A camera mast on our robot is a 22 mm aluminium tube. A plastic sleeve, 30 mm across and weighing about 30 g, sits round its lower end, and something has to stop it creeping up the mast as the robot shakes.

Taking the sleeve's top end as zero, you have the next 60 mm of mast to work with. The part slides on from the top before the mast's head goes on, and the crew must be able to release it with one hex key. Don't drill the mast. Branches and wires drag along it, so leave no ledge over 4 mm for them to hook on. Outdoors, 30 a year.

The load is tiny, so a ring with one M5 set screw is enough. The screw bears on the tube without drilling it and comes loose with one key.

The ring is turned from 6061-T6 with a 22.2 mm bore, which slides freely down the mast. Its lower end is 30 mm across, flush with the sleeve. It widens over 6 mm to 38 mm, because the thread needs wall: there are 7.9 mm there, so a 6 mm screw sits fully below the surface. Above that it narrows over 10 mm to 28 mm. A branch dragged up the mast meets only a slope; one dragged down meets a 3 mm step at the top edge and then a slope.

The height is 36 mm, with the screw 16 mm up, in the thick band.

The model, in FreeCAD:

```python
"""Mast collar."""

import FreeCAD as App
import Part
from FreeCAD import Vector

MAST_D = 22
UP = Vector(0, 0, 1)
AFT = Vector(1, 0, 0)


def spun(points):
    """Revolves a profile of (r, z) about Z."""
    outline = [Vector(r, 0, z) for r, z in points]
    face = Part.Face(Part.makePolygon(outline + outline[:1]))
    return face.revolve(Vector(0, 0, 0), UP, 360)


collar = spun([(MAST_D / 2 + 0.1, 0), (15, 0), (19, 6), (19, 26), (14, 36), (MAST_D / 2 + 0.1, 36)])

# Radial hole through the aft wall only, from inside the bore to past the outside
hole = Part.makeCylinder(5 / 2, 10, Vector(19 - 9, 0, 16), AFT)

result = collar.cut(hole)
Part.show(result)
```
